On the roof of our incubator a round steel lid turns a quarter turn to open or shut a vent. It needs something for gloved fingers to turn it by.

The lid is stainless, 64 mm across and 1.5 mm thick, and runs 1.6 mm above the roof. Measured from its pivot, there is a 6.1 mm hole at a radius of 21 mm for your part. At the pivot sit a 13 mm screw head and a 14 mm spring washer. A fixed 3 mm stop pin stands 2.9 mm above the lid, and at one end of the turn its axis comes within 15.7 mm of the hole's axis. Nothing may stick out beyond the lid's rim, scrape the roof, or rise more than 18 mm above the lid.

Turning takes about 3 N at the hole's radius, an estimate. The part stays at room temperature and is wiped with 70% ethanol. It must not work loose or turn in its hole over years of daily use. Quantity: 2,000 a year.

This is a small round part that must stay fixed to a thin stainless lid. I turn it from free-cutting brass, which machines quickly and takes solder well, and nickel-plate it against tarnish from fingers and wiping.

A 6 mm spigot locates it in the 6.1 mm hole. The spigot is 1.5 mm long, the lid's own thickness, so it ends flush underneath and keeps the full 1.6 mm to the roof. Solder holds it, with no screw to work loose. The flat shoulder round the spigot rests on the lid and takes the tilt when fingers push from the side.

The head is 20 mm across. From its centre at 21 mm it reaches to 31 mm, 1 mm inside the rim, and it clears the spring washer by 4 mm and the stop pin by 15.7 - 10 - 1.5 = 4.2 mm. It is 7 mm high. A 5 mm radius round the top leaves no edge to catch a glove or hold dirt.

The part in OpenSCAD (millimetres):

```openscad
// Vent knob.

$fn = 96;

THICK_SHEET = 1.5;
VENT_KNOB_D = 20;
VENT_KNOB_H = 7;
VENT_CROWN = 5;
VENT_SPIGOT = 6;

// Half section of the knob: crown rounded at the top, spigot below.
module knob_profile() {
    crown_steps = $fn / 4;
    polygon(concat(
        [
            [0, -THICK_SHEET],
            [VENT_SPIGOT / 2, -THICK_SHEET],
            [VENT_SPIGOT / 2, 0],
            [VENT_KNOB_D / 2, 0]
        ],
        [
            for (i = [0 : crown_steps])
                let (a = 90 * i / crown_steps)
                [
                    VENT_KNOB_D / 2 - VENT_CROWN + VENT_CROWN * cos(a),
                    VENT_KNOB_H - VENT_CROWN + VENT_CROWN * sin(a)
                ]
        ],
        [[0, VENT_KNOB_H]]
    ));
}

rotate_extrude() knob_profile();
```
